The left side of a driverless vehicle needs an outer skin that also carries the service fittings; 20 a year.

Datum: mid-length and the floor; x is positive to the right, seen from outside.

- Frame behind it: sill from z = 30 to 55.4, top rail from 291.2 to 342.
- The end skins stop at x = ±1,090.
- M20 hoist rings at x = ±620, z = 246, screw into posts behind it.
- Housings that need 101 mm square openings, with M4 screws on a 110 mm square: (±805, 158) and (-270, 220).
- Charging socket, 47 mm body, M4 screws on a 56 mm square: (285, 235).
- 22 mm panel fittings at (220, 250) and (172, 250).
- Service door, 290 x 232 mm, at (0, 174), with M5 screws on 270 x 212 mm.
- Screws go in from outside, with no access behind.

All fittings lie in one plane, so the skin stays a flat sheet and every opening comes from a single laser program. It is 3.42 mm S235, 2,180 mm long to meet the end skins, and 305 mm high. Its upper edge stops at z = 335, 7 mm below the top of the rail, which leaves room for the weld.

The screws have no access behind them, so they go into blind rivet nuts: 6 mm holes for M4, 7 mm for M5. At the square housings, 7 mm corner radii leave about 6 mm of steel between opening and nut.

The door opening is 244 x 192 mm, so the door laps 23 mm at the sides and 20 mm above and below. The hoist rings pass through 22 mm holes into their posts, so the lifting force goes to the frame and not to the sheet.

CAD program (CadQuery, mm):

```python
"""Left skin, drawn flat: x as in the brief, y is the height above the floor (the brief's z), and z points out of the vehicle from the sheet's inner face."""

import cadquery as cq

LENGTH = 2600
CORNER = 170  # leg of each corner chamfer
CLEARANCE = 30
SKIN = 3.42
PASS = {3: 3.4, 4: 4.5, 5: 5.5, 6: 6.6, 8: 9, 10: 11, 12: 13.5, 16: 17.5, 20: 22}  # clearance holes
RIVET_HOLE = {4: 6, 5: 7}
SKIN_TOP = 335
RETURN = 40  # the end skins reach this far along the sides
DOOR_OPENING = (244, 192)
DOOR_SCREWS = (270, 212)
DOOR_Z = 174
EYE_Y = 620
EYE_Z = 246
EYE_M = 20
BUTTON_HOLE = 22.3
STOP_Y, STOP_Z = 805, 158
STOP_SCREWS = 110
STOP_OPENING = 101
ISOLATOR_AT = (-270, 220)
SOCKET_AT = (285, 235)
RELEASE_AT = (220, 250)
INLET_AT = (172, 250)
SOCKET_SCREWS = 56
SOCKET_HOLE = 48
QUARTERS = [(1, -1), (1, 1), (-1, 1), (-1, -1)]  # lower right, upper right, upper left, lower left


def corners(w, d, at=(0, 0)):
    return [(at[0] + sx * w / 2, at[1] + sy * d / 2) for sx, sy in QUARTERS]


def pair(span, at=(0, 0)):
    return [(at[0] - span / 2, at[1]), (at[0] + span / 2, at[1])]


SIDE_SHEET = LENGTH - 2 * (CORNER + RETURN)


def opening(w, h, r, at):
    """A cutter for a rounded rectangular opening through the sheet."""
    return cq.Workplane("XY").center(*at).rect(w, h).extrude(SKIN).edges("|Z").fillet(r)


def door_opening(body):
    """The opening behind a door, and the holes of its rivet nuts."""
    at = (0, DOOR_Z)
    return (
        body.cut(opening(*DOOR_OPENING, 10, at))
        .pushPoints(corners(*DOOR_SCREWS, at))
        .circle(RIVET_HOLE[5] / 2)
        .cutBlind(SKIN)
    )


def side_skin(housings):
    body = (
        cq.Workplane("XY")
        .center(0, (CLEARANCE + SKIN_TOP) / 2)
        .rect(SIDE_SHEET, SKIN_TOP - CLEARANCE)
        .extrude(SKIN)
    )
    body = (
        cq.Workplane("XY")
        .newObject([body.val()])
        .pushPoints(pair(2 * EYE_Y, (0, EYE_Z)))
        .circle(PASS[EYE_M] / 2)
        .cutBlind(SKIN)
    )
    for at in housings:
        body = (
            body.cut(opening(STOP_OPENING, STOP_OPENING, 7, at))
            .pushPoints(corners(STOP_SCREWS, STOP_SCREWS, at))
            .circle(RIVET_HOLE[4] / 2)
            .cutBlind(SKIN)
        )
    return body


skin = (
    side_skin(pair(2 * STOP_Y, (0, STOP_Z)) + [ISOLATOR_AT])  # a third housing for the battery isolator
    .pushPoints([SOCKET_AT])
    .circle(SOCKET_HOLE / 2)
    .cutBlind(SKIN)
    .pushPoints(corners(SOCKET_SCREWS, SOCKET_SCREWS, SOCKET_AT))
    .circle(RIVET_HOLE[4] / 2)
    .cutBlind(SKIN)
    .pushPoints([RELEASE_AT, INLET_AT])
    .circle(BUTTON_HOLE / 2)
    .cutBlind(SKIN)
)

result = door_opening(skin)
```
